Round belts link twelve conveyor rollers near their right-hand ends. Keep fingers and scraps away from them, from the side and from below. Above them, a fixed guard reaches 45 mm out from the right rail.

Datum: the right rail's inner face, and the rollers' axis height. The rollers are 50 mm in diameter, 80 mm apart and skewed 10° in plan, right ends to the rear; the last one's axis meets the rail 45.6 mm from the bed's rear end. The belts run 19 to 47 mm from the rail and reach 25 mm below the axis. The guard's underside is 27 mm above the axis. The rail has three M5 threads, 55 mm below the axis and 310 mm apart, the last 40 mm from the bed's rear end. A drive belt comes up from below round the first roller and needs an opening 70 mm long, from 882 to 952 mm ahead of the bed's rear end. A tray under the drive shields that opening from below.

The cover must come off with the rollers in place. The bed is 1,047 mm long. Our deburring tumbler takes pieces up to 300 mm. 200 a year.

The cover has to go on past fixed rollers, so it is pushed up from below. Its side wall is a comb with twelve slots open at the top. Each slot is 54.8 mm wide, and a skewed roller measures 50.8 mm in that plane, which leaves 2 mm each side.

I cut it from 2 mm DC01 by laser and bend it. The comb stands 57 mm from the rail and is 65 mm high, ending 1 mm below the level of the guard's underside. Alone, the cover leaves a 10 mm slit between comb and guard. ISO 13857 asks for 80 mm between a 10 mm slit and the danger, and the belts run within 10 mm of it. Beside each roller's top, the open slots leave gaps of about 11 mm as well, which no comb pushed up from below can close. So I ask the guard's designer for a 2 mm strip, 977 mm long, riveted to the guard's side once the right rail and the belts are in place, as its drop can't pass the belts. It covers the slit, then drops 1 mm behind the comb to the rollers' axis height, notched 2 mm clear of each roller and ending 2 mm short of the cover's turned-up ends. That leaves 1 mm behind the comb and 2 mm beside the rollers. The strip's back is 52 mm from the rail and the belts reach 47 mm, so they stay 5 mm behind it; for gaps up to 4 mm, ISO 13857 asks for 2 mm. Without the strip the belts aren't safe, and the conveyor mustn't run. A floor joins the comb to the rail side, 12 mm under the belts, and both ends are turned up.

Three tabs, 30 mm wide, bend down from the floor to meet the M5 threads. There the screws are reached from under the bed, with no roller in the way. A 70 mm notch in the floor lets the drive belt through.

At 985 mm it is too long to tumble, so its edges are brushed to 0.3 mm.

The part in build123d (millimetres):

```python
"""Belt cover."""

import math
from collections import defaultdict, namedtuple
from build123d import *

Section = namedtuple("Section", "w h wall r")
CLEAR = {3: 3.4, 4: 4.5, 5: 5.5, 6: 6.6, 8: 9, 10: 11, 12: 13.5, 16: 17.5}
EDGE_BREAK = 0.3  # on cut edges that a hand meets
SHORT_EDGE = 7  # shorter edges and round holes are brushed too, but drawn square
BED_W, BED_YS, BED_Z, BED_RAIL = 490, (1783, 2830), 587, Section(30, 140, 2.5, 4)
BED_Y = sum(BED_YS) / 2
ROLLERS = 12
ROLLER_PITCH = 80
ROLLER_D = 50
ROLLER_Z = 700
SKEW = 10
ROLLER_YS = [BED_Y + (k - (ROLLERS - 1) / 2) * ROLLER_PITCH for k in range(ROLLERS)]
COMB_X, COMB_Y, COMB_Z, COMB_T, COMB_SCREWS = 158, 1845, 661, 2, [(y, 645) for y in (2170, 2480, 2790)]  # the cover round the rollers' belts


def cos(degrees):
    return math.cos(math.radians(degrees))


def tan(degrees):
    return math.tan(math.radians(degrees))


def outline(points, plane=Plane.XY):
    """A sketch through (u, v) or (u, v, corner radius)."""
    flat = [p[:2] for p in points]
    if sum(a[0] * b[1] - b[0] * a[1] for a, b in zip(flat, flat[1:] + flat[:1])) < 0:
        flat.reverse()
    with BuildSketch(plane) as sketch:
        Polygon(*flat, align=None)
        for u, v, radius in (p for p in points if len(p) == 3 and p[2]):
            fillet(sketch.vertices().sort_by_distance((u, v, 0))[0], radius)
    return sketch.sketch


def rectangle(u0, u1, v0, v1, radius=0):
    return [(u0, v0, radius), (u1, v0, radius), (u1, v1, radius), (u0, v1, radius)]


def slab(points, z0, z1, plane=Plane.XY, mode=Mode.ADD):
    extrude(outline(points, plane.offset(z0)), amount=z1 - z0, dir=plane.z_dir, mode=mode)


def rods(d, z0, z1, at=((0, 0),), place=Location(), mode=Mode.ADD):
    with Locations(*[place * Pos(x, y, (z0 + z1) / 2) for x, y in at]):
        Cylinder(d / 2, abs(z1 - z0), mode=mode)


def holes(d, z0, z1, at=((0, 0),), place=Location()):
    rods(d, z0, z1, at, place, Mode.SUBTRACT)


def frame(origin, z, x):
    return Location(Plane(origin, x_dir=x, z_dir=z))


X = Vector(1, 0, 0)
Y = Vector(0, 1, 0)
ALONG_X = frame((0, 0, 0), X, Y)  # holes along x, at (y, z)


def fold(plane, a, b, angle, t, radius):
    """Bends the sheet that lies on plane along its edge a to b, to the left of it; a positive angle folds toward the plane's normal.
    Returns the flange's plane: x along the edge from a, y away from the bend."""
    start, end = plane.from_local_coords(a), plane.from_local_coords(b)
    edge = Plane(start, x_dir=end - start, z_dir=plane.z_dir)
    axis = Axis(start + plane.z_dir * (t + radius if angle > 0 else -radius), edge.x_dir * math.copysign(1, angle))
    face = outline(rectangle(0, (end - start).length, 0, t), Plane(start, x_dir=edge.x_dir, z_dir=-edge.y_dir))
    revolve(face, axis, abs(angle))
    return Plane(axis.position + (start - axis.position).rotate(Axis((0, 0, 0), axis.direction), abs(angle)), x_dir=edge.x_dir,
                 z_dir=plane.z_dir.rotate(Axis((0, 0, 0), axis.direction), abs(angle)))


def flange(plane, a, b, angle, t, radius, length, corner=0):
    """A bend with a plain flange of that flat length."""
    leaf, width = fold(plane, a, b, angle, t, radius), math.dist(a, b)
    slab([(0, 0), (width, 0), (width, length, corner), (0, length, corner)], 0, t, leaf)
    return leaf


def cut_edges(part):
    """The square edges of outline and windows, each with its two faces."""
    sides = defaultdict(list)
    for face in part.faces():
        for edge in face.edges():
            if edge.length > SHORT_EDGE and not edge.is_closed:
                sides[edge].append(face)
    return {edge: faces for edge, faces in sides.items() if faces[0].normal_at(edge @ 0.5).dot(faces[-1].normal_at(edge @ 0.5)) < cos(60)}


BED_TOP = BED_Z + BED_RAIL.h
BED_INSIDE = BED_W / 2 - BED_RAIL.w
BELT_WINDOW = (ROLLER_YS[0] + 12, ROLLER_YS[0] + 82)


def belt_cover_blank():
    """A comb between the rollers and a floor under their belts; the drive belt passes through its window.
    x = 0 is the bed's centre line, 215 from the right rail's inner face; y runs to the rear, where the bed ends at 2830.
    z = 0 is the underside of the cover's floor, 39 below the rollers' axes; the constants' heights count from the workshop floor.
    Behind the comb, x = 161 to 163 stays free from z = 39 up: the strip on the guard drops in there."""
    t, high = COMB_T, BED_TOP - 1 - COMB_Z
    x0, x1, y0, y1, gap = COMB_X + 2 * t, BED_INSIDE - 2 * t, COMB_Y + 2 * t, BED_YS[1] - 2 * t, ROLLER_D / cos(SKEW) + 4
    with BuildPart() as part:
        slab(rectangle(x0, x1, y0, y1), 0, t)
        flange(Plane.XY, (x0, y0), (x0, y1), 90, t, t, high - 2 * t)
        for a, b in (((x1, y0), (x0 + 1, y0)), ((x0 + 1, y1), (x1, y1))):
            flange(Plane.XY, a, b, 90, t, t, high - 2 * t, 3)
        for y, z in COMB_SCREWS:
            flange(Plane.XY, (x1, y + 15), (x1, y - 15), -90, t, t, COMB_Z - z + 8, 3)
        holes(CLEAR[5], x1, BED_INSIDE, [(y, z - COMB_Z) for y, z in COMB_SCREWS], ALONG_X)
        with BuildSketch(Plane.YZ.offset(COMB_X)), Locations(*[(y + (COMB_X + t / 2) * tan(SKEW), ROLLER_Z - COMB_Z + gap / 2) for y in ROLLER_YS]):
            SlotCenterToCenter(gap, gap, rotation=90)
        extrude(amount=t, mode=Mode.SUBTRACT)
        slab(rectangle(x0 + 3, BED_INSIDE, *BELT_WINDOW, 3), 0, t, mode=Mode.SUBTRACT)
    return part.part


blank = belt_cover_blank()

with BuildPart() as part:
    add(blank)
    add([Solid.sweep(Face(Wire.make_polygon([edge @ 0, *(edge @ 0 - face.normal_at(edge @ 0) * EDGE_BREAK for face in faces)])), edge)
         for edge, faces in cut_edges(part).items()], mode=Mode.SUBTRACT)

result = part.part
```
